A small motor drives each rotor of a toy quadcopter through one pair of gears. This is the pinion on the motor's shaft. It runs dry at up to 43,000 rpm with 1.2 mN m.

Measure from the motor's front face.

- Shaft: 1 mm, finely knurled, 4 mm long.
- Motor holder: covers the face up to 1 mm.
- Wheel: 50 teeth, module 0.3, 20° pressure angle, profile shift −0.4, thinned by 0.08 mm for backlash. Its axis is 9 mm away. Its teeth lie between 1.9 and 3.7 mm, and can drift 0.2 mm down or 0.1 mm up.
- Ratio: 5:1.

It must not slip on the shaft or need a fastener. Quantity: 400,000 a year.

Ten teeth follow from the ratio. With so few, a standard tooth would be undercut at its root, so I shift the profile outward by 0.4 of the module; about 0.42 would remove the undercut wholly. The wheel already carries the backlash, so these teeth keep their full thickness and a land at the tip.

PA6 is tough enough to stretch over the knurl. The 0.94 mm bore is 0.06 mm tight, and nearly 0.8 mm of material remains between it and the tooth roots.

The pinion is 2.4 mm long. Pressed flush with the shaft's end, it spans 1.6 to 4.0 mm, so it covers the wheel's teeth throughout their drift and stays 0.6 mm off the motor holder. It is a plain straight form, moulded with all the teeth in one half of the tool.

CAD program (build123d, mm):

```python
"""Pinion. z = 0 is its end toward the motor, 1.6 mm from the motor's front face."""

import math
from functools import cache
from build123d import *

PIN_DRAFT = 0.6
CUT = Mode.SUBTRACT
MODULE = 0.3
PINION_TEETH = 10
SHIFT = 0.4
MOTOR_SHAFT_D = 1
PINION_PRESS = 0.06
PINION_H = 2.4


def tan(angle):
    return math.tan(math.radians(angle))


def pin(d, tip, root, draft=PIN_DRAFT):
    """A boss, or the core pin of a hole: d at the tip, growing toward the root."""
    plane = Plane((0, 0, tip), z_dir=(0, 0, root - tip))
    height = abs(root - tip)
    return Solid.make_cone(d / 2, d / 2 + height * tan(draft), height, plane) if draft else Solid.make_cylinder(d / 2, height, plane)


def involute_gear(teeth, shift, thinned=0.0):
    """The face of a 20 degree spur gear, one tooth on +x. All the backlash comes off the wheel, so that the pinion keeps a land on its tips."""
    pitch = MODULE * teeth / 2
    base, tip, root = pitch * math.cos(math.radians(20)), pitch + MODULE * (1 + shift), pitch - MODULE * (1.25 - shift)
    roll = lambda r: math.tan(a := math.acos(min(base / r, 1))) - a
    half = (MODULE * (math.pi / 2 + 2 * shift * tan(20)) - thinned) / (2 * pitch) + roll(pitch)
    spot = lambda r, angle: Vector(r * math.cos(angle), r * math.sin(angle))
    radii = [root + (tip - root) * k / 5 for k in range(6)]
    edges = []
    for k in range(teeth):
        at, step = 2 * math.pi * k / teeth, 2 * math.pi / teeth
        up, down = ([spot(r, at + way * (half - roll(r))) for r in radii] for way in (-1, 1))
        edges += [Edge.make_spline(up), Edge.make_three_point_arc(up[-1], spot(tip, at), down[-1]), Edge.make_spline(down[::-1]),
                  Edge.make_three_point_arc(down[0], spot(root, at + step / 2), spot(root, at + step - half + roll(root)))]
    return Face(Wire(edges))


@cache
def make_pinion():
    with BuildPart() as pinion:
        extrude(involute_gear(PINION_TEETH, SHIFT), amount=PINION_H, dir=(0, 0, 1))
        add(pin(MOTOR_SHAFT_D - PINION_PRESS, -1, PINION_H + 1, 0), mode=CUT)
    return pinion.part


result = make_pinion()
```
